An 8 kg crawler drives under wet cars and needs a white cover in one piece; 5 a year. Datum: its middle on the floor, front towards −y.

- Wheels of 90 × 32 turn at x ±168 to ±200, y ±160.
- The electronics pan, 288 × 476, ends in a seal at z 107, which the cover presses on. So does the gutter that catches water under the camera slot. The seal is foam, 8 mm wide; the rims of pan and gutter, 2 mm thick, squeeze it by a third. Four posts at x ±120, y ±105 reach the same height.
- On top: a camera slot frame, 50 × 230, about y 115; a 74 mm scanner at y −88, with three M3 screws on a 50 circle and a cable in the middle; a 76 × 22 display at x −84, y −172.
- In front, at z 74: range sensors on the pan's wall, which look out through eyes of 8 mm about x ±118, one round at −13, one 12 longer at +5.
- Behind: two 22 mm panel devices in the pan's wall at x ±90, z 66, reached through the cover.
- At the sides: lamps 166 × 26 at z 40, with M3 screws 68 each way and 7 up, and a cable in the middle.

Top at z 120 at most. People lift the crawler by it.

A tough, closed shell about half a metre long suits thermoformed ABS. One simple raised tool serves all five a year, the white runs right through, and there is no seam over the electronics.

Forming sets the shape. All steep walls lean by 4° so that the shell comes off the tool, and edges are rounded, 10 mm on the body. The wall is drawn as an even 2.8 mm, which puts the top at z 110 over the seal at 107. The formed sheet stays thicker on top, by up to about 1 mm, and thins down the sides, so it must start at about 4 mm.

Each wheel gets a round fairing of radius 59 about its axle, leaving 11 mm over the tyre. Between the fairings the sides are flat up to z 62, which gives the lamps their seat, and slope inwards above. A sheet can't follow a sharp valley, and needs a radius of about 5 mm there. Where the fairings meet the sides and the body it is 5 mm outside, which makes 7.8 mm on the tool; where the slopes run into the body it is 10 mm outside. The rim is trimmed at z 22.

Openings are routed and drilled afterwards, slightly larger than what passes through, such as 51 × 231 for the slot frame. The top has no screw holes for the posts: they are bonded to the underside, and when the crawler is lifted each carries about 20 N of its weight. The seal pulls harder: some 2.2 m of rim, 2 mm thick, presses into it, which pushes the cover up with about 130 N if the foam takes 0.03 MPa, or 33 N a post. Together, 53 N put about 0.09 MPa on a post's 28 mm head, which is little for epoxy on roughened faces.

CAD program (CadQuery, mm):

```python
"""Crawler cover."""

import math
import cadquery as cq

FAR = 2000                          # past the end of any piece
SIDES = (1, -1)                     # left, right
CLEAR = {2.2: 2.5, 2.5: 2.9, 2.9: 3.4, 3: 3.4, 3.5: 4, 4: 4.5, 5: 5.5, 6: 6.6, 8: 9}   # clearance holes
PLAY = 0.3                          # round the display in its window


def ring_of(pcd, count, first=0):
    return [(pcd / 2 * math.cos(a), pcd / 2 * math.sin(a)) for a in (math.radians(first + 360 * k / count) for k in range(count))]


def grown(size, by):
    return size[0] + 2 * by, size[1] + 2 * by


def mirrored(*spots):
    return [(s * a, b) for s in SIDES for a, b in spots]


CABLE_HOLE = 14
COVER, COVER_Z, COVER_WALL, COVER_DRAFT, COVER_EDGE, TRIM = (330, 512), (22, 110), 2.8, 4, 10, 4
FAIRING_X = 228
FAIRING_R = 59
VALLEY_R = 5                        # round the fairings, where they meet flanks and body; a sheet can't follow a sharp valley
CRAWLER_AXLE_Y = 160
CRAWLER_WHEEL_D = 90
FLANK_X, FLANK_Z, FLANK_TOP = 207, 62, (150, 100)   # between the fairings: its foot, its knee, and where its slope runs into the body
SLOT = (46, 226)
SLOT_Y = 115
SCANNER_Y = -88
SCANNER_BOLTS = ring_of(50, 3, 90)
DISPLAY, DISPLAY_AT = (76, 22), (-84, -172)
RANGE_X, RANGE_Z, RANGE_EYES = 118, 74, [(-13, 0, 8), (5, 12, 8)]   # each eye: place, stretch, diameter
PAN_X = 144
PAN_Y = 238
SLOT_WINDOW, DISPLAY_WINDOW = grown(SLOT, 2.5), grown(DISPLAY, PLAY)
BUTTON_AT, JACK_AT, BUTTON_WAY_D = (-90, 66), (90, 66), 24
LAMP_Z = 40
LAMP_BOLTS = mirrored((68, 7))
LAMP_PORT_D = 6


def both_edges(points):
    """A symmetric outline from its right edge."""
    return [*points, *((-a, b) for a, b in points[::-1] if a)]


CRAWLER_AXLE_Z = CRAWLER_WHEEL_D / 2
CEILING_Z = COVER_Z[1] - COVER_WALL
RANGE_HOLES = [(s * RANGE_X + x, stretch, d) for s in SIDES for x, stretch, d in RANGE_EYES]
LEAN = math.tan(math.radians(COVER_DRAFT))
LAMP_SEATS = [
    cq.Plane(origin=(s * (FLANK_X - LEAN * (LAMP_Z - COVER_Z[0])), 0, LAMP_Z), xDir=(0, s, 0), normal=(s, 0, LEAN))
    for s in SIDES
]


def cover_form(inset):
    """The crawler's cover as a solid: a drafted body with four wheel fairings, and sloping flanks between them."""
    low, high = COVER_Z[0] - TRIM, COVER_Z[1] - inset
    lean = lambda rise: rise * LEAN

    r, a = FAIRING_R - inset, math.radians(COVER_DRAFT)
    shoulder = (r * math.cos(a), CRAWLER_AXLE_Z + r * math.sin(a))
    foot = (shoulder[0] + lean(shoulder[1] - low), low)
    ends = (
        cq.Workplane("XZ")
        .polyline(both_edges([(FAIRING_X - inset, low), (FAIRING_X - inset - lean(100), low + 100)]))
        .close()
        .extrude(FAR, both=True)
    )
    fairings = (
        cq.Workplane("YZ")
        .moveTo(*shoulder)
        .threePointArc((0, CRAWLER_AXLE_Z + r), (-shoulder[0], shoulder[1]))
        .lineTo(-foot[0], low)
        .lineTo(*foot)
        .close()
        .extrude(FAIRING_X + 5, both=True)
        .intersect(ends)
        .edges()
        .filter(lambda e: abs(e.Center().x) > PAN_X and e.Center().z > low + 1)
        .fillet(COVER_EDGE - 2 - inset)
    )

    flanks = (
        cq.Workplane("XZ")
        .polyline(both_edges([(FLANK_X + lean(COVER_Z[0]), 0), (FLANK_X - lean(FLANK_Z - COVER_Z[0]), FLANK_Z), FLANK_TOP]))
        .close()
    )
    if inset:
        flanks = flanks.offset2D(-inset)
    flanks = (
        flanks.extrude(CRAWLER_AXLE_Y, both=True)
        .edges("|Y")
        .fillet(COVER_EDGE - inset)
        .cut(cq.Workplane("XY").box(FAR, FAR, 2 * low))
    )

    form = (
        cq.Workplane("XY", origin=(0, 0, low))
        .placeSketch(cq.Sketch().rect(*grown(COVER, -inset)).vertices().fillet(2 * COVER_EDGE - inset))
        .extrude(high - low, taper=COVER_DRAFT)
        .faces(">Z")
        .edges()
        .fillet(COVER_EDGE - inset)
    )
    for s in SIDES:
        form = form.union(fairings.translate((0, s * CRAWLER_AXLE_Y, 0)))
    form = form.union(flanks)

    # Valleys: first where the flanks' slopes run into the body, then round the fairings
    def on_slope(e):
        middle = e.positionAt(0.5)
        return abs(middle.y) < 1 and FLANK_Z + COVER_EDGE < middle.z < FLANK_TOP[1]

    def round_fairing(e):
        middle = e.positionAt(0.5)
        return (
            abs(middle.x) < FLANK_X
            and abs(abs(middle.y) - CRAWLER_AXLE_Y) < FAIRING_R + 5
            and e.BoundingBox().zlen > 0.5
        )

    form = form.edges().filter(on_slope).fillet(COVER_EDGE + inset)
    return form.edges().filter(round_fairing).fillet(VALLEY_R + inset)


cover = (
    cover_form(0)
    .cut(cover_form(COVER_WALL))
    .cut(cq.Workplane("XY").box(FAR, FAR, COVER_Z[0], centered=(True, True, False)))
)

top = cq.Workplane("XY", origin=(0, 0, CEILING_Z - 1))
cover = cover.cut(top.center(0, SLOT_Y).rect(*SLOT_WINDOW).extrude(FAR).edges("|Z").fillet(6))
cover = cover.cut(
    cq.Workplane("XY", origin=(*DISPLAY_AT, CEILING_Z - 1)).rect(*DISPLAY_WINDOW).extrude(FAR).edges("|Z").fillet(2.5)
)
cover = cover.cut(
    cq.Workplane("XY", origin=(0, SCANNER_Y, CEILING_Z - 1))
    .pushPoints(SCANNER_BOLTS)
    .circle(CLEAR[3] / 2)
    .moveTo(0, 0)
    .circle(CABLE_HOLE / 2)
    .extrude(FAR)
)

for x, stretch, d in RANGE_HOLES:
    eye = cq.Workplane("XZ", origin=(x, -PAN_Y, RANGE_Z))
    eye = eye.slot2D(stretch + d, d) if stretch else eye.circle(d / 2)
    cover = cover.cut(eye.extrude(FAR))

cover = cover.cut(
    cq.Workplane("XZ", origin=(0, PAN_Y, 0)).pushPoints([BUTTON_AT, JACK_AT]).circle(BUTTON_WAY_D / 2).extrude(-FAR)
)

for seat in LAMP_SEATS:
    cover = cover.cut(
        cq.Workplane(seat)
        .pushPoints(LAMP_BOLTS)
        .circle(CLEAR[3] / 2)
        .moveTo(0, 0)
        .circle(LAMP_PORT_D / 2)
        .extrude(2 * COVER_WALL, both=True)
    )

result = cover
```
